Ten times a year we need the upper frame plate of a 1.7 kg quadcopter, which ties its arms together and carries its electronics. From the centre, with y forward, it meets:

- four arms, each with M3 threads on a 24 × 19 mm rectangle centred at (±35, ±68), its long side 22° off the x axis;
- standoffs at (±18, 116) and deck posts at (±45, ±48), all M3;
- four rubber dampers with 7 mm necks at (±33, ±30);
- a converter board, M3 on 34 × 46 at (-73, 0), with a range finder hung below it on screws at (-73, ±17);
- a flow sensor, M3 on 29 × 39 at (76, 0), that looks down through an area of 16 × 36 mm.

A 42 mm square speed controller below the centre, its corners rounded to 2.5 mm, must lift out upward. Leads pass at (-36, 0) and (0, 56), and the two 4 mm main leads are tied side by side under the plate at (5, -31). The 203 mm propellers turn about (±175, ±125). A hard landing loads the plate with 34 N.

Most of what the plate carries sits between its arm joints, so it bends as a beam along y. Taking all 34 N at the damper rows, 17 × 38 = 646 N·mm acts on the 44 mm of width left beside the central window and the signal lead's hole, if the outriggers don't help. At 1.5 mm thickness that is 39 MPa, which phenolic laminate can bear.

Routing makes the outline and all openings in one sheet. Two outriggers reach x = ±96 for the converter and the flow sensor, with 20 mm radii at their roots to soften the corner. Their corners stay more than 20 mm outside the propeller circles.

The central window is 46 mm square, 4 mm larger than the speed controller. Its 8 mm corner radii clear the controller's rounded corners by 0.55 mm when that is lifted out centrally. The flow sensor looks through a 20 × 42 mm window. A 14 mm hole takes a grommet for the signal lead, and a 28 × 9 mm slot passes the lamp and supply leads. Two small holes near the centre take a tie for the main leads.

CAD program (CadQuery, mm):

```python
"""Top plate."""

import math
import cadquery as cq

M3_CLEAR = 3.4
ROTOR_X, ROTOR_Y, PAD_Z, ARM_SWEEP = 175, 125, 99, 22
CORNERS = [(-1, 1), (1, 1), (1, -1), (-1, -1)]
HEADINGS = [180 - ARM_SWEEP, ARM_SWEEP, -ARM_SWEEP, 180 + ARM_SWEEP]
BOSS_X = (-163, -139)
BOSS_Y = 9.5
PLATE_T, PLATE_R = 1.5, 4
TAIL = [(27, -98), (33, -86), (47, -89), (57, -63)]
NOSE = [(57, 63), (47, 89), (31, 91), (27, 116), (17, 152)]
NOSE_R = 14
OUTRIGGER_R = 20
OUTRIGGER = [(52, -53), (52, -29), (96, -29), (96, 29), (52, 29), (52, 53)]
OUTRIGGER_ROOTS = [OUTRIGGER[1], OUTRIGGER[-2]]
NOSE_POSTS = [(-18, 116), (18, 116)]
NOSE_HOLES, NOSE_HOLE_D = [(0, 101), (-12, 128), (12, 128), (0, 142)], 6
TAIL_WINDOW_Y, TAIL_WINDOW = -70, (18, 26)
CORE_WINDOW = (46, 46)  # the speed controller comes out through it
CABLE_SLOT_Y, CABLE_SLOT = 56, (28, 9)
SIGNAL_HOLE = (-36, 0)
SIGNAL_HOLE_D = 14
DAMPER_GRID = (66, 60)
DAMPER_NECK = 7
DECK_GRID = (90, 96)
CONVERTER_X = -73
CONVERTER_GRID = (34, 46)
RANGER_SCREWS = 34
FLOW_X = 76
FLOW_GRID = (29, 39)
FLOW_WINDOW = (20, 42)
TIE_T = 1
MAIN_D = 4
MAIN_TIE_AT = (5, -31)
ARM_PLACES = [
    cq.Location((sx * ROTOR_X, sy * ROTOR_Y, PAD_Z), (0, 0, 1), heading)
    for (sx, sy), heading in zip(CORNERS, HEADINGS)
]


def grid(size, centre=(0, 0)):
    """The four corners of a rectangle, in the rotors' order."""
    return [(centre[0] + sx * size[0] / 2, centre[1] + sy * size[1] / 2) for sx, sy in CORNERS]


def seen(place, *point):
    """Where a point of a placed piece lies in the product."""
    return (place * cq.Location(point)).toTuple()[0]


BOSSES = [(x, y) for x in BOSS_X for y in (-BOSS_Y, BOSS_Y)]
TOP_BOSSES = [seen(place, x, y, 0)[:2] for place in ARM_PLACES for x, y in BOSSES]
CONVERTER_HOLES, FLOW_HOLES = grid(CONVERTER_GRID, (CONVERTER_X, 0)), grid(FLOW_GRID, (FLOW_X, 0))
RANGER_HOLES = [(CONVERTER_X, side * RANGER_SCREWS / 2) for side in (-1, 1)]
MAIN_TIE_HOLES = [(MAIN_TIE_AT[0] + side * (2 * MAIN_D + TIE_T) / 2, MAIN_TIE_AT[1]) for side in (-1, 1)]


def at_corners(corners):
    """A test for the upright edges at these corners, on both sides."""
    return lambda e: any(math.dist((abs(e.Center().x), e.Center().y), corner) < 0.01 for corner in corners)


def window(size, radius, centre=(0, 0)):
    """A cutter for a rectangular window with rounded corners."""
    return cq.Workplane("XY").center(*centre).rect(*size).extrude(PLATE_T).edges("|Z").fillet(radius)


def plate_blank(waist):
    """A frame plate from its tail to its nose tongue, alike on both sides."""
    half = TAIL + waist + NOSE
    small = [corner for corner in half[:-1] if corner not in OUTRIGGER_ROOTS]
    return (
        cq.Workplane("XY")
        .polyline(half + [(-x, y) for x, y in reversed(half)])
        .close()
        .extrude(PLATE_T)
        .edges("|Z")
        .filter(at_corners(OUTRIGGER_ROOTS))
        .fillet(OUTRIGGER_R)
        .edges("|Z")
        .filter(at_corners(half[-1:]))
        .fillet(NOSE_R)
        .edges("|Z")
        .filter(at_corners(small))
        .fillet(PLATE_R)
        .cut(window(TAIL_WINDOW, PLATE_R, (0, TAIL_WINDOW_Y)))
    )


screw_holes = TOP_BOSSES + NOSE_POSTS + grid(DECK_GRID) + CONVERTER_HOLES + FLOW_HOLES + RANGER_HOLES

result = (
    plate_blank(OUTRIGGER)
    .pushPoints(screw_holes)
    .circle(M3_CLEAR / 2)
    .cutBlind(PLATE_T)
    .pushPoints(grid(DAMPER_GRID))
    .circle(DAMPER_NECK / 2)
    .cutBlind(PLATE_T)
    .pushPoints(NOSE_HOLES)
    .circle(NOSE_HOLE_D / 2)
    .cutBlind(PLATE_T)
    .pushPoints([SIGNAL_HOLE])
    .circle(SIGNAL_HOLE_D / 2)
    .cutBlind(PLATE_T)
    .pushPoints(MAIN_TIE_HOLES)  # for the main leads' tie
    .circle(M3_CLEAR / 2)
    .cutBlind(PLATE_T)
    .pushPoints([(0, CABLE_SLOT_Y)])
    .slot2D(*CABLE_SLOT)
    .cutBlind(PLATE_T)
    .cut(window(FLOW_WINDOW, PLATE_R, (FLOW_X, 0)))
    .cut(window(CORE_WINDOW, 2 * PLATE_R))
)
```
